The lower half of a check valve in a vacuum pump's exhaust. Gas lifts a loose ball; when the pump stops, the ball drops and shuts. Make 1,000 a year.

Datum: valve axis, z = 0 on the lower face.
- Below: a KF40 joint (55 mm flange, 41.2 x 2.5 mm recess) with its clamp, 70 mm across.
- Ball: PTFE, 40 mm in diameter, growing about 0.6 mm at 150 °C. It needs at least 15 mm of lift.
- Above: an outlet piece with an M60 x 1.5 internal thread up to z = 76, and below it a 62 mm bore from z = 52.5 to 61.5 for an O-ring of 59 x 2 mm. It clamps a 5 mm stop plate onto this part, at z = 74.
- The ball hits the stop plate with about 600 N when the pump's inlet opens on air.
- The valve stands in a guard 93 mm wide inside, too narrow for spanners. The guard comes off and the valve is taken out whole; two spanners must then part its halves on the bench.
- Corrosive gas with powder, 0.35 bar.

Seat, guide and thread must share one axis, or the ball lands crooked. I turn them in one chucking from 316L, which needs no coating against the gas.

The throat is 26 mm. Above it a 45° cone opens from 26 to 38 mm, and the ball touches it at 28.3 mm. The guide bore is 42 mm, so 1.4 mm of play remains when the ball is hot. The ball then lifts 18.7 mm.

A plain 42 mm bore would leave only 129 mm² round the ball. Six flutes, milled with a 16 mm cutter, add 365 mm². Together that is 494 mm², close to the throat's 531, and powder has a way past. The flutes leave 2.8 mm of wall under the thread's relief.

Outside are the M60 thread, a spigot with the O-ring's groove, and a 68 mm body with flats 65 mm across. Below them a 44.5 mm neck makes room for the clamp.

CAD program (CadQuery, mm):

```python
"""Check valve cup. The valve is clamped to the pipe and changed as a unit. Its thread is put together with fluorinated paste."""

from math import radians, tan
import cadquery as cq

THREAD_RELIEF = (2.3, 3)
KF40_D, KF40_RIM, KF40_RECESS, KF40_NECK, KF40_TAPER = 55, 3, (41.2, 2.5), 44.5, 15  # KF40
PIPE_D = 40
SLIP = 0.1
VALVE_D = 68
VALVE_ROOM = 52
VALVE_THROAT = 26
VALVE_SEAT_Z = 20
VALVE_FLOOR_Z = 26
BALL_PLAY, FLUTES, FLUTE_D = 2, 6, 16  # the ball grows 0.6 in its guide bore at 150 C; the gas passes it through flutes
VALVE_FLATS = 65
CUP_FLATS_Z = (26, 42)
VALVE_JOINT_Z = 51
VALVE_THREAD_Z = (61, 74)
VALVE_SPIGOT_D = 62
VALVE_THREAD = 60
BALL_D = 40
CUP_NECK_Z = 10  # room for the clamp
SIDES = (-1, 1)

VALVE_RING_Z, VALVE_GROOVE = (VALVE_JOINT_Z + VALVE_THREAD_Z[0]) / 2, (VALVE_SPIGOT_D - 3, 2.65)  # root and width
GUIDE_R, OUTLET_BORE = (BALL_D + BALL_PLAY) / 2, PIPE_D - 2
KF40_BACK = [(KF40_D / 2, 0), (KF40_D / 2, KF40_RIM), (KF40_NECK / 2, KF40_RIM + (KF40_D - KF40_NECK) / 2 * tan(radians(KF40_TAPER)))]
KF40_SEAT = [(KF40_RECESS[0] / 2, 0), (KF40_RECESS[0] / 2, KF40_RECESS[1]), (OUTLET_BORE / 2, KF40_RECESS[1])]
CUP_FOOT = [*KF40_BACK, (KF40_NECK / 2, CUP_NECK_Z), (VALVE_D / 2, VALVE_SEAT_Z)]
CUP_THROAT = [*KF40_SEAT, (VALVE_THROAT / 2, VALVE_SEAT_Z - 6)]
CUP_SPIGOT = [(VALVE_THREAD / 2 - 1, VALVE_THREAD_Z[1]), (VALVE_THREAD / 2, VALVE_THREAD_Z[1] - 1), (VALVE_THREAD / 2, VALVE_THREAD_Z[0]),
              ((VALVE_SPIGOT_D - SLIP) / 2, VALVE_THREAD_Z[0] - 1.5), ((VALVE_SPIGOT_D - SLIP) / 2, VALVE_JOINT_Z), (VALVE_D / 2, VALVE_JOINT_Z)]
CUP_SEAT = [(GUIDE_R, VALVE_THREAD_Z[1]), (GUIDE_R, VALVE_FLOOR_Z), (VALVE_THROAT / 2 + VALVE_FLOOR_Z - VALVE_SEAT_Z, VALVE_FLOOR_Z), (VALVE_THROAT / 2, VALVE_SEAT_Z)]


def ring(root_d, start, width):
    """The cutter of a groove around the cup, down to its root diameter."""
    return cq.Workplane("XY").workplane(offset=start).circle(VALVE_D / 2).circle(root_d / 2).extrude(width)


low, high = VALVE_THREAD_Z
flutes = (
    cq.Workplane("XY")
    .workplane(offset=VALVE_FLOOR_Z)
    .polarArray((VALVE_ROOM - FLUTE_D) / 2, 0, 360, FLUTES)
    .circle(FLUTE_D / 2)
    .extrude(high - VALVE_FLOOR_Z)
)
valve_flats = (
    cq.Workplane("XY")
    .workplane(offset=CUP_FLATS_Z[0])
    .pushPoints([(side * (VALVE_FLATS + VALVE_D) / 2, 0) for side in SIDES])
    .rect(VALVE_D, 2 * VALVE_D)
    .extrude(CUP_FLATS_Z[1] - CUP_FLATS_Z[0])
)

cup = (
    cq.Workplane("XZ")
    .polyline([*CUP_FOOT, *CUP_SPIGOT[::-1], *CUP_SEAT, *CUP_THROAT[::-1]])
    .close()
    .revolve(360, (0, 0, 0), (0, 1, 0))
    .cut(ring(VALVE_GROOVE[0], VALVE_RING_Z - VALVE_GROOVE[1] / 2, VALVE_GROOVE[1]))
    .cut(ring(VALVE_THREAD - THREAD_RELIEF[0], low, THREAD_RELIEF[1]))
    .cut(flutes)
    .cut(valve_flats)
)

result = cup
```
